This is the structural front of a bow-fronted linen drawer, 80 a year, measured from the middle of its inner face at runner level. Its 1 mm face veneer has its back on a 2,279 mm radius, 21 mm ahead at the middle; the 14 mm drawer sides, 231 mm high with outer faces at ±484.25 mm, meet it with square shoulders 49 mm behind zero and five 12 mm long dovetails each, a bottom panel enters with a 6 mm tongue whose top is at 21 mm, and the 18 mm rail below, its curved edge 12.5 mm ahead, must be hidden but for a narrow gap. It takes a lock with a 50 x 10 mm case and 72 x 2 mm plate, centred 11 mm right of a key pin that sits 110 mm below the top edge, two M4 pull posts at ±295 mm that may each see 150 N, and nails for a keyhole plate.

A bent board of even thickness would end at a 12° slope, where the sides need square shoulders. So the front is routed from a glued-up pine block, first the hollow and joints, then the outer face over a cradle. Flat lands 16 mm wide at the ends receive the 14 mm sides. The grain runs along the front, so it swells in height together with the sides.

It is 21 mm thick in the middle; the lock's 10.2 mm mortise leaves 10.8 mm. Below runner level a 7 mm lip hangs down 16 mm, hiding all but the lowest 2 mm of the rail and staying 1.5 mm clear of it.

The groove for the bottom is 6 mm deep and follows the curve. The dovetail sockets have rounded ends, as the cutter leaves them. The 4.5 mm post holes point along the radius, so the pulls sit square on the curve.

CAD program (CadQuery, mm):

```python
"""Bow front. The core, routed from a glued-up block; its grain runs round the drawer like that of the sides."""

from math import asin, degrees, radians, tan
import cadquery as cq

OPENING_X = 485
PITCH = 252
FLARE = 46
FIT = 0.2
CORNER_R = 4.5
FRAME_T = 18
HANDS = (-1, 1)
BOW_R = 2280
GAP = 2
FRONT_LIP = 8
FRONT_T = 22
VENEER = 1
LAND_Y = 49
PLAY = 1.5
HEADROOM = 3
FLOOR_Z = 21
TONGUE = 6
GROOVE_IN = 6
GROOVE = (FLOOR_Z - TONGUE, FLOOR_Z + FIT)
TAIL_L, TAIL_T, PIN_W, PIN_EDGE, SLOPE, TAIL_R = 12, 12, 15, 3, 14, 7.5  # routed half-blind dovetails
DEEP_H, INNER_R, CORE_R, LIP_H = PITCH - FRAME_T - HEADROOM, BOW_R - FRONT_T, BOW_R - VENEER, FRAME_T - GAP
TAILS = 5
DEEP_X = OPENING_X - PLAY / 2
PULL_X = 295
POST_L = 27
POST_HOLE = 4.5
KEYHOLE_D = 7
KEY_UP = 8
NAIL_X = 21.5
NAIL_PILOT = 1
NAIL_DEEP = 12
LOCK_W = 50
LOCK_T = 10
LOCK_X = 11
DEEP_BACKSET = 110
PLATE_W, PLATE_T, PLATE_DOWN, LOCK_DOWN, LIP_R = 72, 2, 24, 20, 1.8
KEYWAY_W = 5
KEYWAY_DOWN = 12
SCREW_SPAN, SCREW_EDGE, PILOT_D, PILOT_DEEP = 62, 14, 2, 17
DEEP_KEY_Z = DEEP_H - DEEP_BACKSET


def rect(u0, u1, v0, v1, r):
    """A rounded rectangle, from edge to edge."""
    return (
        cq.Sketch()
        .push([((u0 + u1) / 2, (v0 + v1) / 2)])
        .rect(u1 - u0, v1 - v0)
        .reset()
        .vertices()
        .fillet(r)
    )


def pin_heights(height):
    """The middles of the dovetail pins, the half pins at the edges included."""
    return [PIN_EDGE + k * (height - 2 * PIN_EDGE) / TAILS for k in range(TAILS + 1)]


def tail_tips(height, play=0):
    """Lower and upper z of each tail at its tip, where it is widest; with play, of its socket's floor."""
    pins, neck = pin_heights(height), (PIN_W - play) / 2 - TAIL_L * tan(radians(SLOPE))
    return [(low + neck, high - neck) for low, high in zip(pins, pins[1:])]


def sockets(half, height, face_y=0):
    """The sockets at both ends, run on outward; their inner ends are rounded."""
    row = cq.Workplane()
    for low, high in tail_tips(height, FIT):
        row = row.union(
            cq.Workplane("ZX", origin=(0, face_y - TAIL_L, 0))
            .placeSketch(rect(low, high, half - TAIL_T, half + PIN_W, TAIL_R))
            .extrude(TAIL_L, taper=SLOPE)
        )
    return row.mirror("YZ", union=True)


def lock_screws(top, key_z=0):
    """The four screws of a lock's plate, as x and z."""
    return [(LOCK_X + hand * SCREW_SPAN / 2, z) for z in (key_z - PLATE_DOWN + SCREW_EDGE, top - SCREW_EDGE) for hand in HANDS]


def keyway(key_z):
    """The keyhole in the wood, from the key's axis."""
    hole = cq.Workplane("XZ", origin=(0, 0, key_z)).circle(KEYHOLE_D / 2).extrude(FRONT_T + FLARE)
    slot = (
        cq.Workplane("XZ", origin=(0, 0, key_z - KEYWAY_DOWN / 2))
        .slot2D(KEYWAY_DOWN + KEYWAY_W, KEYWAY_W, 90)
        .extrude(FRONT_T + FLARE)
    )
    return hole.union(slot)


def lock_mortise(key_z, top):
    waste = keyway(key_z)
    for width, down, depth in ((PLATE_W, PLATE_DOWN, PLATE_T), (LOCK_W, LOCK_DOWN, LOCK_T + FIT)):
        waste = waste.union(
            cq.Workplane("XZ")
            .placeSketch(rect(LOCK_X - width / 2 - FIT, LOCK_X + width / 2 + FIT, key_z - down - FIT, top + 2 * CORNER_R, CORNER_R))
            .extrude(depth, both=True)
        )
    # seat for the lip
    seat = (
        cq.Workplane("XZ")
        .placeSketch(rect(LOCK_X - PLATE_W / 2 - FIT, LOCK_X + PLATE_W / 2 + FIT, top - PLATE_T, top + PLATE_T, LIP_R))
        .extrude(LOCK_T + FIT)
    )
    pilots = cq.Workplane("XZ").pushPoints(lock_screws(top, key_z)).circle(PILOT_D / 2).extrude(PILOT_DEEP)
    return waste.union(seat).union(pilots)


def bow_layer(outer, inner, z, height):
    """A layer of the bow, between two radii."""
    return (
        cq.Workplane("XY", origin=(0, INNER_R, z))
        .circle(outer)
        .circle(inner)
        .extrude(height)
        .intersect(cq.Workplane("XY").box(2 * DEEP_X, 2 * LAND_Y, 3 * DEEP_H))
    )


front = bow_layer(CORE_R, INNER_R, 0, DEEP_H)
front = front.union(bow_layer(CORE_R, BOW_R - FRONT_LIP, -LIP_H, LIP_H))  # the lip laps the divider

groove = (
    cq.Workplane("XY", origin=(0, INNER_R, GROOVE[0]))
    .circle(INNER_R + GROOVE_IN)
    .extrude(GROOVE[1] - GROOVE[0])
)
front = front.cut(groove)
front = front.cut(sockets(DEEP_X, DEEP_H, LAND_Y))
front = front.cut(lock_mortise(DEEP_KEY_Z, DEEP_H))

post_hole = (
    cq.Workplane("XZ", origin=(0, -FRONT_T, (DEEP_H - LIP_H) / 2))
    .circle(POST_HOLE / 2)
    .extrude(POST_L, both=True)
)
for hand in HANDS:
    front = front.cut(post_hole.rotate((0, INNER_R, 0), (0, INNER_R, 1), hand * degrees(asin(PULL_X / BOW_R))))

nail_holes = (
    cq.Workplane("XZ", origin=(0, -FRONT_T, DEEP_KEY_Z - KEY_UP))
    .pushPoints([(hand * NAIL_X, 0) for hand in HANDS])
    .circle(NAIL_PILOT / 2)
    .extrude(NAIL_DEEP, both=True)
)
front = front.cut(nail_holes)

result = front
```
